A probe holder sticks out sideways from the bow of an underwater vehicle, and must come off with a hex key. Design the piece between it and the vehicle.

The holder is a round 6061 bar, 131 mm long, with a 36 mm collar at its root and a spigot behind that, 14 mm across and 8 mm long. The vehicle offers an upright aluminium plate 20 mm wide, with two M5 threads 54 mm apart, one above the other, and the bar's axis midway between them.

When the bar's tip hits rock, the thrusters push it astern with up to 300 N, or up or down with 150 N. Fresh water, 300 m. One is needed.

The foot is a milled plate of 6061, 24 x 76 x 12 mm, the bar's own alloy, so the two are welded into one piece that two M5 screws release.

The spigot enters a 14.1 mm hole. Being 8 mm long in a 12 mm plate, it leaves a 4 mm recess at the back, where a weld can lie without spoiling the seat. The screw heads clear the 36 mm collar by almost 5 mm.

A 150 N vertical push at the tip gives 150 x 137 = 20.6 N m at the middle of the foot's thickness. Beside the hole 9.9 x 12 mm remains; with half the moment on each side of the bar, that is 43 MPa, acceptable near a weld.

Pushed astern, the foot pries over the upright's edge, 10 mm from the screws: 300 x 143 / 10 = 4.3 kN, or 2.1 kN per M5. That is the harder case, and the screws bear it.

The part in build123d (millimetres):

```python
"""Boom foot."""

from build123d import *

CLEAR = {2.5: 2.9, 3: 3.4, 4: 4.5, 5: 5.5, 6: 6.6, 8: 9, 10: 11, 16: 16.5, 20: 20.5}
BOOM_SPIGOT = (14, 8)
BOOM_FOOT = (24, 76, 12)
BOOM_FOOT_PITCH = 54

with BuildPart() as foot:
    with BuildSketch():
        RectangleRounded(*BOOM_FOOT[:2], 8)
        Circle(BOOM_SPIGOT[0] / 2 + 0.05, mode=Mode.SUBTRACT)
        with GridLocations(0, BOOM_FOOT_PITCH, 1, 2):
            Circle(CLEAR[5] / 2, mode=Mode.SUBTRACT)
    extrude(amount=BOOM_FOOT[2])

result = foot.part
```
